Design the block that joins motor, screw and beam at the drive end of a linear axis. Datum: the screw's axis and the motor's mounting face, x inward.

- Motor housing: 80 mm pilot bore, four M8 screws on an 88 mm square, 20 N m.
- Machine bed: 51 mm below the axis, with M10 square nuts (17 mm) 40 mm apart.
- Bearing 52 x 22.2 mm, from x 10 to 32.2, with 4,000 N each way. A ring M55 x 1.5, 12 mm thick, clamps it from inside. In front of it turn a lock nut and a washer 36 mm across.
- Beam: its end face is at x 45, held by four M8 x 55 socket screws on a 64 mm square.
- Two 12 mm guide rods at y ±36.75, z 20 enter by 28 mm and must be clamped.
- A cover band, 14 x 0.15 mm, enters by 12 mm at z 39.4 and must be clamped.
- The carriage stops against the inner face. Its grease nipple, at y 20, z 45.5, stands out 10 mm.

We build 400 a year.

Nut slots on several faces and many holes along one direction suit a slice of extrusion, so the block is 6063, sawn, turned, milled and anodised black. M8 holes centred 44 mm off the axis and 7 mm in from the faces make it 102 mm square, which also puts its foot at 51.

Each of the four faces round the axis has two slots for M10 nuts, 40 mm apart. The lower ones hold the bed screws. In each side the upper one cuts into a rod bore, so a set screw in a square nut clamps the rod there. One of the two in the top takes the grease nipple at the end of the stroke. A small slot on top does the same clamping for the band.

A 1 mm spigot is turned at the front. The 46 mm recess clears the washer and leaves a shoulder 3 mm high for the bearing; the thread for the clamping ring follows behind. The rod bores are 29 mm deep, so the rods never bottom. A 3.5 mm slit joins each motor hole to the beam screw beside it, and the inner corners are relieved.

CAD program (FreeCAD, mm):

```python
"""Drive block."""

import math
import FreeCAD as App
import Part
from FreeCAD import Vector

LEAD_IN, EDGE = 0.5, 0.3  # chamfers at the bores, and at the spigot's rim
TAP_DRILL = {3: 2.5, 5: 4.2, 6: 5, 8: 6.8, 10: 8.5}
CLEARANCE = {3: 3.4, 5: 5.5, 8: 9, 10: 11}
FRAME = 80
GRID = 20  # the rod bores and the M10 nut slots lie this far off centre
PORT = 32
ROD_D, ROD_Y = 12, 36.75
ROD_END = 28  # the rod's length in the block: it guides the block before the bearing meets the screw's journal
DIE_R = 0.5  # least corner radius of the extrusions
BAND_W = 14
BAND_PLAY = 0.4
BAND_SEAT = 0.6
BAND_Z = FRAME / 2 - BAND_SEAT
REBATE_Y = BAND_W / 2 + BAND_PLAY
BLOCK, BLOCK_T, BLOCK_R = 102, 45, 2
BLOCK_SLOT = dict(mouth=10.4, lip=3, wide=17.5, deep=10, edge=1.2)  # for DIN 562 M10 square nuts
BAND_SLOT = dict(mouth=5.5, lip=2.5, wide=8.5, deep=10, edge=1)  # for a DIN 562 M5 square nut
BAND_WAY_H, BAND_GROOVE_W, BAND_GROOVE_Z = 2, 4, 35.5
BAND_LEAD_IN = 1  # round the band's way, on the inner face
SPIGOT_D, SPIGOT_H = 80, 1  # motor pilot
FLANGE_HOLE, FLANGE_THREAD = 44, 18  # motor flange: M8 on an 88 square
SLIT_W = 3.5  # from each flange hole to the screw hole beside it
BLOCK_PILOT_D = 8  # that screw hole as extruded
RELIEF_R, RELIEF_DEEP = 6.5, 7
RECESS_D, RECESS_DEEP = 46, 10
BLOCK_CBORE_D = 14
BLOCK_CBORE_DEEP = 8.5
ROD_HOLE_DEEP = ROD_END + 1
CORE_D = 36  # the extrusion's own hole
FIXED_D = 52
FIXED_W = 22.2
RUNOUT_W = 3
RUNOUT_DEEP = 0.3
RETAINER_D = 55
COLLAR_X = RECESS_DEEP + FIXED_W

ORIGIN, AXIS = Vector(0, 0, 0), Vector(0, 0, 1)


def pair(y, z):
    return [(y, z), (-y, z)]


def around(shapes, start=0):
    """Four copies of each shape, a quarter turn apart about z."""
    return [shape.rotated(ORIGIN, AXIS, start + 90 * i) for shape in shapes for i in range(4)]


def rounded(corners):
    """A face through square corners (u, v, radius)."""
    points = [Vector(u, v, 0) for u, v, radius in corners]
    starts, mids, ends = [], [], []
    for i, (u, v, radius) in enumerate(corners):
        corner = points[i]
        before = (points[i - 1] - corner).normalize()
        after = (points[(i + 1) % len(points)] - corner).normalize()
        inward = before + after
        starts.append(corner + before * radius)
        mids.append(corner + inward * (radius * (1 - math.sqrt(0.5))))
        ends.append(corner + after * radius)
    edges = []
    for i, corner in enumerate(corners):
        edges.append(Part.LineSegment(ends[i - 1], starts[i]).toShape())
        if corner[2]:
            edges.append(Part.Arc(starts[i], mids[i], ends[i]).toShape())
    return Part.Face(Part.Wire(edges))


def mirrored(half):
    return half + [(-u, v, radius) for u, v, radius in reversed(half)]


def slot_corners(mouth, lip, wide, deep, edge, root=DIE_R):
    """A T-slot that opens toward +v in a face at v = 0."""
    flare = mouth / 2 + edge + 1
    return mirrored([(flare, 2, 0), (flare, 0, 0), (mouth / 2, 0, edge), (mouth / 2, -lip, DIE_R), (wide / 2, -lip, root), (wide / 2, -deep, root)])


def turn(profile, start=0):
    """Revolves a half section (radius, z) about z, from the angle start."""
    points = [Vector(radius, 0, z) for radius, z in profile]
    half = Part.Face(Part.makePolygon(points + points[:1]))
    return half.revolve(ORIGIN, AXIS, 360).rotated(ORIGIN, AXIS, start)


def seat(d, depth):
    """A flat-bottomed bore below z = 0, with its lead-in."""
    return turn([(0, 0), (d / 2 + LEAD_IN, 0), (d / 2, -LEAD_IN), (d / 2, -depth), (0, -depth)])


def slot_wire(reach, r, z):
    """The outline of a slot with its end centres at x = -reach and reach."""
    return Part.Wire([
        Part.LineSegment(Vector(-reach, -r, z), Vector(reach, -r, z)).toShape(),
        Part.Arc(Vector(reach, -r, z), Vector(reach + r, 0, z), Vector(reach, r, z)).toShape(),
        Part.LineSegment(Vector(reach, r, z), Vector(-reach, r, z)).toShape(),
        Part.Arc(Vector(-reach, r, z), Vector(-reach - r, 0, z), Vector(-reach, -r, z)).toShape(),
    ])


def funnel(length, height, lead_in, angle=45):
    """The lead-in below z = 0 round an opening of that length and height, as a pointed cutter leaves it."""
    reach = (length - height) / 2
    depth = (lead_in + height / 4) / math.tan(math.radians(angle))
    return Part.makeLoft([slot_wire(reach, height / 2 + lead_in, 0), slot_wire(reach, height / 4, -depth)], True, True)


def corner_ports(length):
    """A flange hole and a screw hole as extruded, and the slit between them; x runs along the block's diagonal."""
    inner, outer = PORT * math.sqrt(2), FLANGE_HOLE * math.sqrt(2)
    screw_hole = Part.makeCylinder(BLOCK_PILOT_D / 2, length, Vector(inner, 0, 0))
    flange_hole = Part.makeCylinder(TAP_DRILL[8] / 2, length).rotated(ORIGIN, AXIS, 180).translated(Vector(outer, 0, 0))
    slit = Part.makeBox(outer - inner, SLIT_W, length, Vector(inner, -SLIT_W / 2, 0))
    ports = slit.multiFuse([screw_hole, flange_hole]).removeSplitter()
    corners = [e for e in ports.Edges if e.BoundBox.ZLength > length / 2 and abs(abs(e.CenterOfMass.y) - SLIT_W / 2) < 0.01]
    return ports.makeFillet(DIE_R, corners)


def block_extrusion(length):
    rib, top = REBATE_Y - BAND_GROOVE_W, BAND_Z + BAND_WAY_H
    band_way = mirrored([(REBATE_Y, top, DIE_R), (REBATE_Y, BAND_GROOVE_Z, 1.8), (rib, BAND_GROOVE_Z, 1.8), (rib, BAND_Z, DIE_R)])
    half = BLOCK / 2
    along = Vector(0, 0, length)
    body = rounded([(half, half, BLOCK_R), (-half, half, BLOCK_R), (-half, -half, BLOCK_R), (half, -half, BLOCK_R)]).extrude(along)
    slot = rounded(slot_corners(**BLOCK_SLOT)).extrude(along)
    body = body.cut(around([slot.translated(Vector(u, v, 0)) for u, v in pair(GRID, half)]))
    body = body.cut(rounded(slot_corners(**BAND_SLOT)).extrude(along).translated(Vector(0, half, 0)))
    body = body.cut(rounded(band_way).extrude(along))
    body = body.cut(around([corner_ports(length)], 45))
    body = body.cut(Part.makeCylinder(CORE_D / 2, length))
    return body.removeSplitter()


def threaded_mouth(seat_d, thread_d, start, end):
    """The half section of a seat's end at start, a thread relief, and the thread up to the face at end."""
    r, relief = thread_d / 2, thread_d / 2 + RUNOUT_DEEP
    return [(seat_d / 2, start - LEAD_IN), (seat_d / 2 + LEAD_IN, start), (relief, start), (relief, start + RUNOUT_W), (r, start + RUNOUT_W), (r, end)]


bore = [(FIXED_D / 2, RECESS_DEEP), *threaded_mouth(FIXED_D, RETAINER_D, COLLAR_X - LEAD_IN, BLOCK_T)]

recess = [(0, -SPIGOT_H), (RECESS_D / 2 + LEAD_IN, -SPIGOT_H), (RECESS_D / 2, LEAD_IN - SPIGOT_H), (RECESS_D / 2, RECESS_DEEP)]
rim = [(SPIGOT_D / 2 - EDGE, -SPIGOT_H), (BLOCK, -SPIGOT_H), (BLOCK, 0), (SPIGOT_D / 2, 0), (SPIGOT_D / 2, EDGE - SPIGOT_H)]

# the block is made with its axis along z, and laid along x at the end
block = block_extrusion(SPIGOT_H + BLOCK_T).translated(Vector(0, 0, -SPIGOT_H))
block = block.cut(turn(rim, 90))
block = block.cut(turn(recess + bore + [(0, BLOCK_T)]))

# screw holes, counterbored from the motor's side
screw_at = Vector(PORT * math.sqrt(2), 0, -SPIGOT_H)
block = block.cut(around([Part.makeCylinder(CLEARANCE[8] / 2, SPIGOT_H + BLOCK_T, screw_at)], 45))
block = block.cut(around([Part.makeCylinder(BLOCK_CBORE_D / 2, SPIGOT_H + BLOCK_CBORE_DEEP, screw_at)], 45))

# flange threads
thread = turn([(0, 0), ((8 + LEAD_IN) / 2, 0), (8 / 2, LEAD_IN / 2), (8 / 2, FLANGE_THREAD), (0, FLANGE_THREAD)], 180)
block = block.cut(around([thread.translated(Vector(FLANGE_HOLE * math.sqrt(2), 0, 0))], 45))

# corner reliefs
near, far = FLANGE_HOLE - RELIEF_R, FLANGE_HOLE + 3 * RELIEF_R
relief = rounded([(near, near, RELIEF_R), (far, near, RELIEF_R), (far, far, RELIEF_R), (near, far, RELIEF_R)])
relief = relief.extrude(Vector(0, 0, RELIEF_DEEP)).translated(Vector(0, 0, BLOCK_T - RELIEF_DEEP))
block = block.cut(around([relief]))

for y, z in pair(ROD_Y, GRID):  # the rods dowel the block to the profile
    block = block.cut(seat(ROD_D, ROD_HOLE_DEEP).translated(Vector(y, z, BLOCK_T)))

band_mouth = funnel(2 * REBATE_Y, BAND_WAY_H, BAND_LEAD_IN)
block = block.cut(band_mouth.translated(Vector(0, BAND_Z + BAND_WAY_H / 2, BLOCK_T)))

# x, y and z become y, z and x
lay = App.Placement(ORIGIN, App.Rotation(Vector(1, 1, 1), 120))
result = block.removeSplitter().transformed(lay.toMatrix())
Part.show(result)
```
